Inside a diesel's sump, oil must be led from the strainer to the pump's inlet at 20 l/min. The inlet is a level bore of 16.1 mm in the crankcase's front wall, about 9 mm deep before it meets the pump's port; measured from the centre of its mouth, the strainer's upright neck, also 16.1 mm in bore, stands 159.5 mm to the rear and 100 mm to the side, and reaches from 120 to 129 mm below. The crankshaft's counterweights sweep a radius of 109 mm about an axis 72 mm above the mouth and 100 mm to the same side, a stay holds the strainer, the sump's 6 litres of hot, shaking oil reach only to about 67 mm below the mouth, and 200 engines are built a year.

The pipe has to leave the wall level, get round the counterweights and enter the strainer from above. One steel tube with three bends does that with no joint on the way where the pump could draw air.

The tube is 16 x 1.5 mm. Its 13 mm bore has 133 mm², so 20 l/min flow at 333,000 / 133 = 2.5 m/s. S235 bends cold and can be brazed into the strainer's neck.

All bends have a radius of 24 mm, so one bending tool serves. At the front this leaves 9.5 mm of straight tube, just what goes into the wall; sealant closes that joint. The tube's centre is 123 mm from the crank axis there, which leaves 123 − 8 − 109 = 6 mm to the counterweights. It then drops to 78 mm below the inlet, crosses under the crank and turns down into the neck.

The model, in OpenSCAD:

```openscad
// Suction pipe. x points to the engine's front and z up; the crank axis is
// y = z = 0, and the centre of the inlet's mouth lies at [287.5, 100, -72].

$fn = 96;

BLOCK_X0 = -70;
BLOCK_X1 = 326;
BLOCK_X = (BLOCK_X0 + BLOCK_X1) / 2;
OIL_SUCTION_AT = [100, -72];
OIL_PORT_X = BLOCK_X1 - 22;
STRAINER_AT = [BLOCK_X, 0];
STRAINER_TOP = -198;
SUCTION_D = 16;
eps = 0.1;

function unit(v) = v / norm(v);

// Stations [point, direction] along an arc of radius r that rounds the corner p.
function corner(before, p, after, r) =
    let (
        a = unit(before - p),
        b = unit(after - p),
        half = acos(a * b) / 2,
        centre = p + unit(a + b) * r / sin(half),
        out = unit(p + a * r / tan(half) - centre),
        turn = 180 - 2 * half,
        steps = ceil(turn * $fn / 360)
    )
    [for (i = [0:steps])
        let (t = turn * i / steps)
        [centre + r * (out * cos(t) - a * sin(t)), -a * cos(t) - out * sin(t)]];

// Straight lines through the points, with an arc at each inner corner;
// both ends run on by extra.
function rounded_path(points, r, extra) =
    let (
        n = len(points),
        first = unit(points[1] - points[0]),
        last = unit(points[n - 1] - points[n - 2])
    )
    concat(
        [[points[0] - first * extra, first]],
        [for (k = [1:n - 2]) each corner(points[k - 1], points[k], points[k + 1], r)],
        [[points[n - 1] + last * extra, last]]
    );

// Turns u, square to direction a, along with the path to direction b.
function carried(u, a, b) = u - (a + b) * (u * b) / (1 + a * b);

module piped(points, d, bend, extra = 0) {
    path = rounded_path(points, bend, extra);
    n = len(path);
    sides = $fn;
    across = [
        for (i = 0, u = unit(cross(path[0][1], [0, 0, 1]));
             i < n;
             u = i + 1 < n ? carried(u, path[i][1], path[i + 1][1]) : u, i = i + 1)
            u
    ];
    skin = [
        for (i = [0:n - 1])
            let (u = across[i], v = cross(path[i][1], u))
            for (j = [0:sides - 1])
                let (t = 360 * j / sides)
                path[i][0] + d / 2 * (u * cos(t) + v * sin(t))
    ];
    walls = [
        for (i = [0:n - 2], j = [0:sides - 1])
            let (
                k = (j + 1) % sides,
                a = i * sides + j,
                b = a + sides,
                c = (i + 1) * sides + k,
                e = i * sides + k
            )
            each [[a, b, c], [a, c, e]]
    ];
    ends = [
        [for (j = [0:sides - 1]) j],
        [for (j = [sides - 1:-1:0]) (n - 1) * sides + j]
    ];
    polyhedron(points = skin, faces = concat(walls, ends), convexity = 6);
}

module make_tube(d, bore, bend, points) {
    difference() {
        piped(points, d, bend);
        piped(points, bore, bend, eps);
    }
}

module suction_pipe() {
    y = OIL_SUCTION_AT[0];
    z = OIL_SUCTION_AT[1];
    low = -150;
    make_tube(SUCTION_D, SUCTION_D - 3, 24, [
        [OIL_PORT_X - 7, y, z],
        [274, y, z],
        [226, y - 8, low],
        [STRAINER_AT[0], STRAINER_AT[1], low],
        [STRAINER_AT[0], STRAINER_AT[1], STRAINER_TOP - 3]
    ]);
}

suction_pipe();
```
